Design the shaft of a servo motor that runs at 4,000 rpm and gives 0.99 N m at peak. z = 0 is the motor's mounting face, and z runs rearward.

- Output: plain, 6.35 mm, to z = -20.6. Its tip takes 28 N sideways and 10 N along the axis, either way.
- Ball bearings 8 x 22 x 7 at z = 3 to 10 and 82 to 89. The front one must hold the shaft both ways. Ahead of it the flange has a recess 18 mm wide from z = 1 to 3, then a hole of 8.8 mm.
- Rotor core, bore 10, z = 22 to 70, fitted from the rear with a 2 mm plate, bore 10.2, in front of it.
- Magnet spacer, z = 70 to 72: bore 9.78 with a flat 4.24 from the axis.
- Sensor hub, bore 6.37, from z = 97; M2.5 set screw at 102.3.
- Code disc hub, bore 4, must stop at z = 116.7; M2.5 set screw at 120.4.
- Spacer and both hubs share one angle.
- A cover's inside lies at z = 123.8.
- Dry rooms; 10,000 a year.

Seats for bearings, core and hubs must run true to each other, so the shaft is turned from both ends and the seats are then ground between centres. The output end is bare, which suits stainless steel 420.

Bending stress is highest where the nose meets the front journal: 28 N x 21.8 mm on 6.345 mm gives 24 MPa. The peak torque of 0.99 N m adds 20 MPa of shear there, which makes 42 MPa together. Annealed 420 yields at about 345 MPa, so the given diameter is enough.

An 11.5 mm collar from z = 10 to 20 stops the front bearing and the rotor's front plate. A 7.6 mm groove takes a circlip ahead of that bearing, so the ring is held both ways. Two ground lands of 10.01 mm centre the core, and a straight knurl at its front end drives it. Between the lands the shaft drops to 9.7 mm, which shortens the press.

A shoulder at 116.7 mm sets the code disc. The three flats lie in one line and are milled in one set-up, so spacer and hubs share their angle. The tail ends at z = 123, 0.8 mm short of the cover.

The model, in CadQuery:

```python
"""Shaft."""

import math
import cadquery as cq

SHAFT_D = 6.35
SHAFT_OUT = 20.6
NOSE_D = SHAFT_D - 0.005  # the middle of h6: a hub's clearance comes off the shaft
HOUSING_REAR = 111.5
BEARING_BORE = 8
BEARING_W = 7
FRONT_BEARING, REAR_BEARING = 3, 82
JOURNAL_D = BEARING_BORE + 0.004  # the middle of k5
CLIP_GROOVE_D = 7.6
CLIP_GROOVE_W = 0.9
LAMINATIONS = 96
LAMINATION_T = 0.5
STACK_FRONT = 22
STACK_L = LAMINATIONS * LAMINATION_T
STACK_REAR = STACK_FRONT + STACK_L
CORE_BORE = 10
END_PLATE_T = 2
LAND_D, LAND_L, KNURL_L = CORE_BORE + 0.01, 8, 10  # two ground lands centre the core, and a straight knurl drives it
COLLAR_D, WAIST_D, JOURNAL_FRONT, SHAFT_END, TAIL_D = 11.5, 9.7, 1.2, 123, 3.99
WAIST_FLAT, SENSOR_FLAT, TAIL_FLAT, FLAT_L = 4.2, 2.7, 1.6, 5  # from the axis: three flats in one line clock the magnets, the sensor ring and the code disc
CENTRE_D, CENTRE_DEPTH, CENTRE_SINK = 1.2, 2.5, 2.2
ROTOR_FRONT = STACK_FRONT - END_PLATE_T
RING_Z = 97
SENSOR_SCREW_Z = 5.3
POST_H = 3
ENCODER_BOARD_T = 1
ENCODER_BOARD_Z = HOUSING_REAR + POST_H
ENCODER_BOARD_FACE = ENCODER_BOARD_Z + ENCODER_BOARD_T
DISC_GAP = 2
DISC_Z = ENCODER_BOARD_FACE + DISC_GAP
DISC_HUB_FRONT = DISC_Z - 0.8


def tan(degrees):
    return math.tan(math.radians(degrees))


def turned(*corners):
    """A solid turned about z, from the corners (r, z) of half its section."""
    return cq.Workplane("XZ").polyline(corners).close().revolve(360, (0, 0, 0), (0, 1, 0))


def ring(outer, inner, start, end):
    return cq.Workplane("XY", origin=(0, 0, start)).circle(outer / 2).circle(inner / 2).extrude(end - start)


def flat_at(distance, start, end):
    """What a flat takes off the +x side of a round."""
    return cq.Workplane("XY", origin=(distance, 0, start)).box(5, 12, end - start, centered=(False, True, False))


def shaft_steps():
    """The shaft from its nose rearward: (diameter, from, to, ground)."""
    front_shoulder, knurl_end = FRONT_BEARING + BEARING_W, ROTOR_FRONT + KNURL_L
    return [(NOSE_D, -SHAFT_OUT, JOURNAL_FRONT, True), (JOURNAL_D, JOURNAL_FRONT, front_shoulder, True), (COLLAR_D, front_shoulder, ROTOR_FRONT, False),
            (LAND_D, ROTOR_FRONT, knurl_end, False),  # knurled; its ridges stand 0.07 proud
            (LAND_D, knurl_end, knurl_end + LAND_L, True), (WAIST_D, knurl_end + LAND_L, STACK_REAR - LAND_L, False), (LAND_D, STACK_REAR - LAND_L, STACK_REAR, True),
            (WAIST_D, STACK_REAR, REAR_BEARING, False), (JOURNAL_D, REAR_BEARING, RING_Z, True), (NOSE_D, RING_Z, DISC_HUB_FRONT, True),
            (TAIL_D, DISC_HUB_FRONT, SHAFT_END, True)]  # the disc hub stops on this shoulder, which sets the optical gap


SHAFT_FLATS = [(WAIST_FLAT, STACK_REAR - 1, REAR_BEARING), (SENSOR_FLAT, RING_Z + SENSOR_SCREW_Z - FLAT_L / 2, RING_Z + SENSOR_SCREW_Z + FLAT_L / 2), (TAIL_FLAT, SHAFT_END - FLAT_L, SHAFT_END)]


def shaft_outline():
    """(r, z) along the shaft, with lead-ins. The waist runs out at 15 degrees."""
    steps, out = shaft_steps(), []
    for k, (d, start, end, ground) in enumerate(steps):
        r = d / 2
        for z, way, other in ((start, 1, k - 1), (end, -1, k + 1)):
            step = r - (steps[other][0] / 2 if 0 <= other < len(steps) else 0)
            if step > 0:
                edge = min(step, 0.5 if other < 0 else 0.2 if not ground else 0.3)
                corner = [(r - edge, z), (r, z + way * (edge / tan(15) if step < 0.3 and ground else edge))]
            else:
                corner = [(r, z)]
            out += [c for c in corner[::way] if not out or math.dist(c, out[-1]) > 1e-6]
    return out


shaft = turned((0, -SHAFT_OUT), *shaft_outline(), (0, SHAFT_END))
shaft = shaft.cut(ring(BEARING_BORE + 1, CLIP_GROOVE_D, FRONT_BEARING - CLIP_GROOVE_W, FRONT_BEARING))
for z, way in ((-SHAFT_OUT, 1), (SHAFT_END, -1)):  # 60 degree centre holes
    cone = (CENTRE_SINK - CENTRE_D) / 2 / tan(30)
    shaft = shaft.cut(turned((0, z), (CENTRE_SINK / 2, z), (CENTRE_D / 2, z + way * cone), (CENTRE_D / 2, z + way * CENTRE_DEPTH), (0, z + way * (CENTRE_DEPTH + CENTRE_D / 2 / tan(59)))))
for flat in SHAFT_FLATS:
    shaft = shaft.cut(flat_at(*flat))

result = shaft
```
